We need a member across the inside of the cart's tub. It carries the edges of rear deck and lid where they meet, and holds the rear ends of two battery straps.

Datum: centreline, tub floor's upper face, directly under the seam.
- Tub rim 103 mm above the floor; 362 mm free between the rim's side flanges.
- Deck screws M4, 10 mm behind the seam, and lid screws M4, 9 mm ahead; both at x = -120, 0, 120, from above.
- Floor screws M5 from below, 6 mm ahead, at x = -140, 0, 140.
- Batteries end 44 mm ahead of the seam, with 20 mm rubber blocks behind them to rest on this part.
- Strap tongues 30 x 3 mm at x = ±100, undersides 80 mm up, reaching back to 18 mm ahead of the seam.
- Cable grommets for 20 mm holes at x = -55, 0, 55, 81 mm up.

On a bump each battery pushes back with 80 N and each tongue lifts with 40 N. Dry side of the lid, 12 a year.

The batteries fill the space ahead, so the web stands against their rubber blocks, 24 mm ahead of the seam, and both flanges turn rearward. That makes a channel, laser-cut and folded from 3 mm 5052, 360 mm long and 103 mm high.

The top flange is 43 mm deep. It passes under both screw rows, 15 and 34 mm behind the web's front face, and ends 9 mm behind the rear row's centres. The foot needs only one row and is 28 mm deep.

All screws arrive from outside, and with the covers on no hand reaches a nut inside, so the flanges have holes for clinch nuts: six M4 above, three M5 below. The web has three 20 mm cable holes and two slots of 32 x 3.4 mm. Each slot gives a tongue 1 mm at either end, 0.1 mm above and 0.3 mm below. The strap loads are small for this section. It stays uncoated inside the tub.

The part in FreeCAD (millimetres):

```python
"""Cross member. Carries the edges of deck and lid, and the rear ends of the battery straps.

x is right, y is forward, z is up; the origin lies on the centreline and the tub floor's upper face, at the web's front face, 24 mm ahead of the seam.
Places among the constants count from the ground under the cart's rear axle.
"""

import FreeCAD as App
import Part
from FreeCAD import Vector

CLINCH = {4: (5.4, 7.9, 2), 5: (6.4, 8.7, 2), 6: (8.7, 11, 4)}  # shank, body, height
SHEET, BEND_R = 3, 3  # all folded 5052 pieces
SIDES = (1, -1)  # right, left
UP = Vector(0, 0, 1)
RIGHT = Vector(1, 0, 0)
FORE = Vector(0, 1, 0)
TUB_Z = 57
TUB_H = 106
FLOOR_Z = TUB_Z + SHEET
TUB_TOP = TUB_Z + TUB_H
SEAM_Y = 182
CROSS_Y, CROSS_HALF, CROSS_TOP, CROSS_FOOT = 206, 180, 43, 28  # front face of the cross member's web
DECK_CROSS_SCREWS = [(x, SEAM_Y - 10) for x in (-120, 0, 120)]
LID_CROSS_SCREWS = [(x, SEAM_Y + 9) for x in (-120, 0, 120)]
CROSS_FLOOR_SCREWS = [(x, CROSS_Y - 18) for x in (-140, 0, 140)]
GROMMET_X, GROMMET_Z, GROMMET_HOLE = (-55, 0, 55), 141, 20
BATTERY_H = 77
BATTERY_X = 100
PAD_SQUEEZED = 3
BATTERY_Z = FLOOR_Z + PAD_SQUEEZED
STRAP_TONGUE = 30
STRAP_Z = BATTERY_Z + BATTERY_H


def holes(points, d, deep, way=UP):
    """Cylinders that go in against way from each point."""
    return [Part.makeCylinder(d / 2, deep, Vector(*p), way * -1) for p in points]


def round_bends(shape, corners, r):
    """Rounds the edges along x that pass through the (y, z) corners."""
    middles = [Vector(0, y, z) for y, z in corners]
    edges = [e for e in shape.Edges if any(e.CenterOfMass.distanceToPoint(m) < 0.01 for m in middles)]
    return shape.makeFillet(r, edges)


def strap_slot(x, z, w, h, r):
    """A slot through the web, centred on (x, z), with rounded corners."""
    slot = Part.makeBox(w, SHEET, h, Vector(x - w / 2, -SHEET, z - h / 2))
    return slot.makeFillet(r, [e for e in slot.Edges if e.BoundBox.YLength > SHEET / 2])


h = TUB_TOP - FLOOR_Z
section = [
    (-CROSS_FOOT, 0), (0, 0), (0, h), (-CROSS_TOP, h),
    (-CROSS_TOP, h - SHEET), (-SHEET, h - SHEET), (-SHEET, SHEET), (-CROSS_FOOT, SHEET),
]
wire = Part.makePolygon([Vector(-CROSS_HALF, y, z) for y, z in section + section[:1]])
member = Part.Face(wire).extrude(RIGHT * (2 * CROSS_HALF))
member = round_bends(member, [(0, 0), (0, h)], BEND_R + SHEET)
member = round_bends(member, [(-SHEET, SHEET), (-SHEET, h - SHEET)], BEND_R)

cuts = holes([(x, y - CROSS_Y, h) for x, y in DECK_CROSS_SCREWS + LID_CROSS_SCREWS], CLINCH[4][0], SHEET)
cuts += holes([(x, y - CROSS_Y, SHEET) for x, y in CROSS_FLOOR_SCREWS], CLINCH[5][0], SHEET)
cuts += holes([(x, 0, GROMMET_Z - FLOOR_Z) for x in GROMMET_X], GROMMET_HOLE, SHEET, FORE)
for s in SIDES:
    cuts.append(strap_slot(s * BATTERY_X, STRAP_Z + SHEET / 2 - 0.1 - FLOOR_Z, STRAP_TONGUE + 2, SHEET + 0.4, 0.5))

result = member.cut(cuts)
Part.show(result)
```
